Job: join the lid of a desktop printer to one of its two hinge posts. Measure along the pin from the post's middle.

The post is 15.6 wide, with 2.1 walls and 4.1 holes. The lid's cheeks stand either side, from 9.4 to 13.2, with 4.2 holes. An O-ring, 4 x 2, sits squeezed in each gap to brake the lid, and it must run on the pin. The pin goes in by hand from the printer's middle and is secured outside by a DIN 6799 clip for a 3.2 groove, 0.6 thick. The lid's side wall is 22 from the post's middle.

The lid swings 100° at each change of labels. The worst load comes when somebody holds the base and pushes the open lid with 30 N, 215 from the hinge. The stop is only about 16 from it, so each pin sees about 200 N across. Indoor air. We need 100,000 a year.

At 100,000 a year a short headed pin is cheapest cold headed, so it is C10C steel, with the groove turned in after heading, then tumbled and zinc plated 5 µm.

The diameter is 4, to suit the O-rings and leave 0.1 of play in the post and 0.2 in the cheeks. Each cheek takes half of the 200 N, about 4.6 from the post wall that resists it. That is 460 Nmm on a section of 6.3 mm³, or about 75 MPa, which is low for this steel.

The head is 6.4 across and 1.5 high, and bears on the inner cheek. From under the head to the groove is 26.6, against 26.4 over the cheeks, so the clip goes on without force and the pin has 0.2 of end play. The groove is 0.65 wide and lies outside both cheeks, where no bending reaches it. The pin is 29 long, which leaves 1.75 beyond the groove to back the clip. A 0.4 chamfer leads it through the rings.

The part in OpenSCAD (millimetres):

```openscad
// Hinge pin. z = 0 is under the head, 13.3 from the post's middle toward the printer's middle, and z points outward.

$fn = 96;

POST_W = 16;
CHEEK = 4.2;
PIN_D = 4;
PIN_L = 29;
PIN_HEAD = 6.4;
PIN_HEAD_H = 1.5;
PIN_GROOVE = 3.2;
PIN_CLIP_T = 0.6;
POST_GAP = POST_W + 2.4; // POST_W and CHEEK are widths before draft; at the pin each gap is 1.6, which squeezes its O-ring by a fifth and brakes the lid
PIN_GRIP = POST_GAP + 2 * CHEEK - 0.2;
PIN_CHAMFER = 0.4;
eps = 0.01;

module pin() {
    rotate_extrude()
        polygon([
            [0, -PIN_HEAD_H],
            [PIN_HEAD / 2, -PIN_HEAD_H],
            [PIN_HEAD / 2, 0],
            [PIN_D / 2, 0],
            [PIN_D / 2, PIN_L - PIN_CHAMFER],
            [PIN_D / 2 - PIN_CHAMFER, PIN_L],
            [0, PIN_L]
        ]);
}

// groove for a DIN 6799 clip
module groove() {
    translate([0, 0, PIN_GRIP])
        linear_extrude(PIN_CLIP_T + 0.05)
            difference() {
                circle(d = PIN_HEAD);
                circle(d = PIN_GROOVE);
            }
}

difference() {
    pin();
    groove();
}
```
